Each main pole of a 25 A contactor has two of these, so 600,000 a year. The piece takes the wire outside the chamber and presents a contact tip inside it. It carries 25 A continuously and 150 A at motor start.

Distances are from the pole's centre. The tip is a bought rivet with a 6 mm head and a 3 mm shank for 1.5 mm sheet, centred at 10.4. The moving carrier needs everything inside 5.4. The housing has a port 8.5 wide and 1.5 high from 17.9 to 19.5. The tip is set before the piece goes in, so the middle of the port is also open above the piece, 6.4 wide and 1.7 high, for the rivet's head, and below it, 4.9 wide and 0.8 deep, for the closing head. Outside that, grooves 11.6 apart and 1.5 high guide the piece, which is pushed in from the end. The ribs behind the grooves are thin and part the phases, so don't load them.

An M4 screw at 26, tightened to 1.2 N m, clamps wires with a plate 8.8 long. Below the piece is a channel 6.1 wide and 1.9 deep. A steel arc plate stands on top at 16.7 to 17.7.

Brass C260, 1.5 mm thick, conducts well enough and holds a thread. It is blanked, formed and tapped in one progressive die, then tinned.

The tongue is 8.6 mm wide: 12.9 mm², so 1.9 A/mm² at 25 A. It ends at 6.9, just past the tip's head and clear of the carrier. A 3.1 mm hole takes the rivet.

Outside the port it widens to 11.5 mm, to slide in the grooves with slight play, and runs to 31.5, beyond the clamp plate's end at 30.4. Its shoulders stand 0.2 mm short of the port's face.

In 1.5 mm an M4 thread has only two turns. A collar 5.5 mm across, formed 1.5 mm downward into the channel, doubles that to 3 mm for the 1.2 N m.

The barbs, 0.2 mm a side, are on the tongue, not on the wide end. They bite in the port and leave the thin ribs between the phases unloaded.

The model, in CadQuery:

```python
"""Fixed contact."""

import cadquery as cq

PLAY = 0.2
TIGHT = 0.08
BITE, TOOTH, TOOTH_R = 0.2, 1.8, 0.3  # barbs of the metal pieces that are pressed into mouldings
BODY = 19.5
BAY = 10.8
CHAMBER_Y = 17.9
GROOVE = 0.4
RIVET_PLAY = 0.1
STRIP_T, TIP_Y = 1.5, 10.4
TIP = dict(d=6, shank=3)
MAIN = dict(bay=BAY, back=BODY, end=31.5, tongue=8.5, screw_y=26, thread=4, collar=1.5, reach=CHAMBER_Y, tip=TIP)


def mirrored(points):
    """A whole outline from its right half."""
    return points + [(-u, v) for u, v in reversed(points)]


def tooth(edge, start):
    """A barb on an edge: the ramp goes in first, the steep flank holds."""
    return [(edge, start), (edge + BITE, start + TOOTH - BITE), (edge, start + TOOTH)]


def strip_outline(way):
    """The wide end slides in the grooves; the barbs bite in the port, away from the walls between the phases."""
    wide, narrow, shoulder = way["bay"] / 2 + GROOVE - 0.05, (way["tongue"] + TIGHT) / 2, way["back"] + PLAY
    return mirrored([(narrow - PLAY, TIP_Y - way["tip"]["d"] / 2 - 0.5), *tooth(narrow, way["reach"] + 0.5 - TOOTH),
                     (narrow, shoulder), (wide, shoulder), (wide, way["end"])])


def tapped_strip(outline, y, way):
    profile = cq.Sketch().polygon([*outline, outline[0]]).vertices().fillet(TOOTH_R)
    return (
        cq.Workplane("XY")
        .placeSketch(profile)
        .extrude(STRIP_T)
        .moveTo(0, y)
        .circle((way["thread"] + STRIP_T) / 2)
        .extrude(-way["collar"])
        .faces(">Z")
        .workplane(origin=(0, 0, 0))
        .pushPoints([(0, y)])
        .hole(way["thread"])
    )


def tip_hole(way):
    return way["tip"]["shank"] + RIVET_PLAY


way = MAIN

result = (
    tapped_strip(strip_outline(way), way["screw_y"], way)
    .faces(">Z")
    .workplane(origin=(0, 0, 0))
    .pushPoints([(0, TIP_Y)])
    .hole(tip_hole(way))
)
```
